Each after corner of the vehicle is cut off at 45°, and needs a soft bumper there. It sits on a flat aluminium rail 80 mm high and 12 mm thick, whose inner face is 155.6 mm long. Bumpers on the flank and across the stern adjoin it, each turned 45° from it, and the row should look unbroken.

The rail has two M10 threads, 40 mm to either side of its middle. A metal strip 144 × 50 × 5 mm is available to spread the screws' clamping.

The vehicle weighs 2,900 kg and nudges its cage at 0.3 m/s, which is 130 J for the vehicle alone; the water that it carries along comes on top. Keep the average force below 12 kN, let no metal touch the cage, and stand no more than 60 mm off the rail. Sun, ozone and seawater. Eight a year.

A hollow D section gives travel that solid rubber of the same depth wouldn't. I take one 84 mm high and 58 mm deep with 14 mm walls, in EPDM for the sun and ozone. At eight a year it is sawn from a stock length, not moulded.

The water sets the depth. A section 46 mm deep would have 13 mm of travel over the 5 mm strip, and 130 J over 13 mm is 10 kN on average. That is without the water. An open frame like this carries roughly its own mass of water along, which makes 260 J and 20 kN, and a fifth of that water is enough to reach 12 kN. At 58 mm the hollow is 30 mm deep, the travel is 25 mm, and the average for all 260 J is 10.4 kN. The rubber's real stiffness must be tested.

The bumpers on the flank and across the stern need the same section, 58 mm deep with 14 mm walls and 32 mm outer corners. Beside one of 46 mm, this one would stand 12 mm proud at the joint. I ask that of their designer.

The hollow is 56 mm high, so the 50 mm strip slides in from an end and clamps the back wall under both screws. Each screw enters by an 18 mm hole through the crown. Its head ends 29 mm below the surface, and is still 4 mm below when the section has closed.

Both ends are cut at 22.5°, to meet the neighbouring runs. That makes it about 166 mm long at the back and 214 mm at the crown.

The part in build123d (millimetres):

```python
"""Quarter fender. The origin is at one end of the rail's inner face, at mid-height; x runs along the rail, and y into the vehicle."""

from functools import cache
from types import SimpleNamespace as Sizes
from build123d import *

SCREWS = {3: (0.5, 2.5, 3.4, 5.5, 6.5, 2.5), 4: (0.7, 3.3, 4.5, 7, 8.2, 3), 5: (0.8, 4.2, 5.5, 8.5, 9.5, 4), 6: (1, 5, 6.6, 10, 11, 5),
          8: (1.25, 6.8, 9, 13, 15, 6), 10: (1.5, 8.5, 11, 16, 18, 8), 12: (1.75, 10.2, 13.5, 18, 20.5, 10), 20: (2.5, 17.5, 22, 30, 33, 17)}
HALF_BEAM, LENGTH = 825, 2160
POST = Sizes(width=185, depth=160, chamfer=110, wall=8, bend=12, top=1200, socket_z=1124, socket_d=56, socket_long=44, recess=(44, 22),
             doubler=(78, 3))
NOSE = Sizes(y=-300, half=710, shoulder=-110, chin=-50, bay=190, bay_corner=110)
NOTCH = Sizes(x=545, y=484, r=216, lip=680, flare=880, blend=80)
DEE, RAIL = Sizes(high=84, deep=58, wall=14, corner=32, tip=135, plug=25), (12, 80)  # the depth leaves 25 of travel over the strip
FENDER_Z, BOW_FENDER_Z, TOP_FENDER_Z, FENDER_PITCH = 1242, 1350, 1540, 200
BOW_PATH = [(310, NOSE.y, BOW_FENDER_Z), (NOSE.half, NOSE.y, BOW_FENDER_Z), (HALF_BEAM, NOSE.shoulder, FENDER_Z), (HALF_BEAM, NOTCH.y - NOTCH.r, FENDER_Z)]
AFT_PATH = [(x, y, FENDER_Z) for x, y in [(NOTCH.lip, NOTCH.y + NOTCH.r), (HALF_BEAM, NOTCH.flare), (HALF_BEAM, LENGTH - POST.chamfer),
                                          (HALF_BEAM - POST.chamfer, LENGTH), (POST.chamfer - HALF_BEAM, LENGTH), (-HALF_BEAM, LENGTH - POST.chamfer)]]
BROW = Sizes(y=-498, half=590, end=(695, -325))
TOP_PATH = [(x, y, TOP_FENDER_Z) for x, y in [(-BROW.end[0], BROW.end[1]), (-BROW.half, BROW.y), (BROW.half, BROW.y), BROW.end]]
FENDER_RUNS = {"Bow": (BOW_PATH, 0), "Knee": (BOW_PATH, 1), "Cheek": (BOW_PATH, 2), "Flare": (AFT_PATH, 0), "Side": (AFT_PATH, 1),
               "Quarter": (AFT_PATH, 2), "Stern": (AFT_PATH, 3), "Brow": (TOP_PATH, 1), "Temple": (TOP_PATH, 2)}
Y = Vector(0, 1, 0)
Z = Vector(0, 0, 1)
CUT = Mode.SUBTRACT


def at(points, way, frames=(Location(),)):
    """Places at points whose z runs that way, in each of the frames."""
    return [frame * Plane(point, z_dir=way).location for frame in frames for point in points]


def outline(points):
    """A polygon; a third number rounds that corner, or chamfers it if negative."""
    if sum(a[0] * b[1] - a[1] * b[0] for a, b in zip(points, [*points[1:], points[0]])) < 0:
        points = points[::-1]
    with BuildSketch() as sketch:
        Polygon(*(p[:2] for p in points), align=None)
        for x, y, size in (p for p in points if len(p) == 3):
            corner = sketch.vertices().sort_by_distance((x, y, 0))[0]
            fillet(corner, size) if size > 0 else chamfer(corner, -size)
    return sketch.sketch


def pad(sketch, start, end, plane=Plane.XY, mode=Mode.ADD):
    extrude(plane.offset(min(start, end)) * sketch, amount=abs(end - start), dir=plane.z_dir, mode=mode)


def rods(points, way, d, length, mode=Mode.ADD):
    with Locations(*at(points, way)):
        Cylinder(d / 2, length, align=(Align.CENTER, Align.CENTER, Align.MIN), mode=mode)


def holes(points, way, d, depth):
    rods(points, way, d, depth, CUT)


def sunk(points, way, d, seat, depth):
    holes(points, way, SCREWS[d][4], seat)
    holes(points, way, SCREWS[d][2], depth)


def trim(point, keep):
    split(bisect_by=Plane(point, z_dir=keep), keep=Keep.TOP)


def fender_run(name):
    """A straight run's place, its length."""
    path, k = FENDER_RUNS[name]
    points = [Vector(p) for p in path]
    ways = [Vector((b - a).X, (b - a).Y).normalized() for a, b in zip(points, points[1:])]
    along = points[k + 1] - points[k]
    frame = Plane(points[k], x_dir=along, z_dir=along.cross(Z.cross(along)))
    mitres = [frame.to_local_coords(points[k] + ways[k] + ways[min(max(j, 0), len(ways) - 1)]) for j in (k - 1, k + 1)]
    count = max(2, round(along.length / FENDER_PITCH))
    pitch = min(FENDER_PITCH, round(along.length / 2, -1))
    return Sizes(place=frame.location, long=along.length, mitres=mitres, screws=[along.length / 2 + pitch * (j - (count - 1) / 2) for j in range(count)])


def dee(inset):
    back, half, crown = -RAIL[0] - inset, DEE.high / 2 - inset, inset - RAIL[0] - DEE.deep
    return outline([(back, -half), (back, half), (crown, half, DEE.corner - inset), (crown, -half, DEE.corner - inset)])


def dee_section():
    with BuildSketch() as sketch:
        add(dee(0))
        add(dee(DEE.wall), mode=CUT)
    return sketch.sketch


def fender(name):
    run = fender_run(name)
    with BuildPart() as piece:
        pad(dee_section(), -DEE.high, run.long + DEE.high, Plane.YZ)
        trim((0, 0, 0), run.mitres[0])
        trim((run.long, 0, 0), -run.mitres[1])
        sunk([(x, -RAIL[0] - DEE.deep, 0) for x in run.screws], Y, 10, DEE.deep / 2, DEE.deep)
    return piece.part


@cache
def make_quarter_fender():
    return fender("Quarter")


result = make_quarter_fender()
```
